A thermal camera looks through a germanium window that a 6.5 W heater keeps free of ice. The window sits in an aluminium cap, which would draw that heat away. We need the piece between them; it must also keep jets of water out. 100 a year.

Depths are from the cap's front face, on the window's axis.
- Cap: 76.4 mm recess, 3 deep, then a 66 mm bore through to 10. The bore has a lead-in.
- Window: 50.8 × 3, its front at 3.5 and its back at 6.5. The camera needs 44 mm clear.
- Behind the window, a heated mount presses it forward through a soft pad. The mount is pulled up by three M3 screws on a 57 mm circle, which reach 6 mm past the cap's rear face. These must clamp the cap as well. An acetal washer, 72 mm across and 2 thick, keeps the mount off the cap's rear face.

Acetal conducts heat several hundred times worse than aluminium, takes up little water and turns cleanly, so the ring is turned from rod.

Its 76 mm flange fills the cap's recess, and the 65.9 mm body goes through the bore. The body ends 0.1 short of the cap's rear face, so the screws pull flange, washer and mount together onto the cap.

The window lies in a 51 mm bore against a lip with a 44 mm opening. Two O-rings keep water out: one of 45 × 1.5 in front of the window, one of 63 × 1.5 round the body. Both grooves leave the cord 1.15 mm of room, which squeezes it by 23 %.

Three M3 threads, 6.8 deep, enter from behind. On their 57 mm circle they keep 1.5 mm of wall to the window's bore, and their drilled ends stay inside the flange, so no hole reaches the weather.

The part in build123d (millimetres):

```python
"""Isolator. The dark ring round the germanium window; it keeps the heater's warmth from the cap. It ends short of the cap's rear face, so that its screws clamp the cap. z points forward, and the cap's front face lies at z = 124."""

import math
from build123d import *

PITCH = {3: 0.5, 4: 0.7, 5: 0.8, 6: 1, 8: 1.25, 12: 1}
LEAD_IN = 0.5
CAP_FACE = 124
CAP_FACE_T = 10
WINDOW_D = 76
WINDOW_T = 3
APERTURE_D = 66
GERMANIUM_D = 44
MOUNT_SCREW_R = 28.5


def on_bottom(z, points=((0, 0),)):
    return [Pos(x, y, z) * Rot(180, 0, 0) for x, y in points]


def polar(r, angle):
    return r * math.cos(math.radians(angle)), r * math.sin(math.radians(angle))


def ring(count, r, start=0):
    return [polar(r, start + 360 * k / count) for k in range(count)]


def outline(points):
    """A face through corners (x, y) or (x, y, radius)."""
    spans = []
    for before, here, after in zip([points[-1], *points], points, [*points[1:], points[0]]):
        at = Vector(*here[:2])
        if len(here) < 3:
            spans.append((at, None, at))
            continue
        u, v = ((Vector(*p[:2]) - at).normalized() for p in (before, after))
        half = math.radians(u.get_angle(v)) / 2
        back = here[2] / math.tan(half)
        spans.append((at + u * back, at + (u + v).normalized() * (here[2] / math.sin(half) - here[2]), at + v * back))
    edges = []
    for (start, crown, end), following in zip(spans, [*spans[1:], spans[0]]):
        if crown is not None:
            edges.append(Edge.make_three_point_arc(start, crown, end))
        if (following[0] - end).length > 1e-6:
            edges.append(Edge.make_line(end, following[0]))
    face = Face(Wire(edges))
    return face if face.normal_at().Z > 0 else -face


def turned(profile):
    """A solid about z from its corners (radius, z) or (radius, z, fillet)."""
    return Solid.revolve(Plane.XZ * outline(profile), 360, Axis.Z)


def stepped(start, *steps, lead_in=LEAD_IN):
    """Corners of a shaft from (diameter, z of its end) steps, with a chamfer on each outer edge."""
    points, z = [], start
    for k, (d, end) in enumerate(steps):
        rises = k == 0 or d - steps[k - 1][0] > 2.4 * lead_in
        falls = k == len(steps) - 1 or d - steps[k + 1][0] > 2.4 * lead_in
        points += [(d / 2 - lead_in, z), (d / 2, z + lead_in)] if rises else [(d / 2, z)]
        points += [(d / 2, end - lead_in), (d / 2 - lead_in, end)] if falls else [(d / 2, end)]
        z = end
    return points


def bored(start, *steps, lead_in=LEAD_IN):
    """Corners of a stepped bore with a chamfer at each mouth, from its far end back, so that they close a `stepped` outline."""
    return [(-r, z) for r, z in stepped(start, *((-d, end) for d, end in steps), lead_in=lead_in)][::-1]


def rod(d, start, end, bore=0, mode=Mode.ADD, at=Location()):
    add(at * turned([(bore / 2, start), (d / 2, start), (d / 2, end), (bore / 2, end)]), mode=mode)


def drill(places, d, depth, sink=0, counterbore=None, point=False):
    """Holes; sink is a 90 degree countersink's diameter and counterbore a (diameter, depth)."""
    mouth = [(d / 2, 1)]
    if sink:
        mouth = [(sink / 2, 1), (sink / 2, 0), (d / 2, (d - sink) / 2)]
    if counterbore:
        mouth = [(counterbore[0] / 2, 1), (counterbore[0] / 2, -counterbore[1]), (d / 2, -counterbore[1])]
    tool = turned([(0, 1), *mouth, (d / 2, -depth), (0, -depth - 0.18 * d * point)])
    add([place * tool for place in places], mode=Mode.SUBTRACT)


def tap(places, m, depth):
    """Blind threads, drilled three pitches deeper."""
    drill(places, m, depth)
    drill(places, round(m - PITCH[m] + 0.01, 1), depth + 3 * PITCH[m], point=True)


CAP_FLOOR = CAP_FACE - CAP_FACE_T
GERMANIUM_Z, GERMANIUM_OD, GERMANIUM_T, WINDOW_GLAND = CAP_FACE - 6.5, 50.8, 3, (48, 1.15)  # a stock 2 inch window
ISOLATOR_BACK = CAP_FLOOR + 0.1
ISOLATOR_GROOVE = (CAP_FLOOR + 2.5, CAP_FLOOR + 4.5, APERTURE_D - 2.3)

with BuildPart() as isolator:
    add(turned(stepped(ISOLATOR_BACK, (APERTURE_D - 0.1, CAP_FACE - WINDOW_T), (WINDOW_D, CAP_FACE), lead_in=0.3)
               + bored(ISOLATOR_BACK, (GERMANIUM_OD + 0.2, GERMANIUM_Z + GERMANIUM_T), (GERMANIUM_D, CAP_FACE), lead_in=0.3)))
    rod(WINDOW_GLAND[0], GERMANIUM_Z, GERMANIUM_Z + GERMANIUM_T + WINDOW_GLAND[1], mode=Mode.SUBTRACT)
    rod(WINDOW_D, *ISOLATOR_GROOVE, Mode.SUBTRACT)
    tap(on_bottom(ISOLATOR_BACK, ring(3, MOUNT_SCREW_R, 90)), 3, 6.8)

result = isolator.part
```
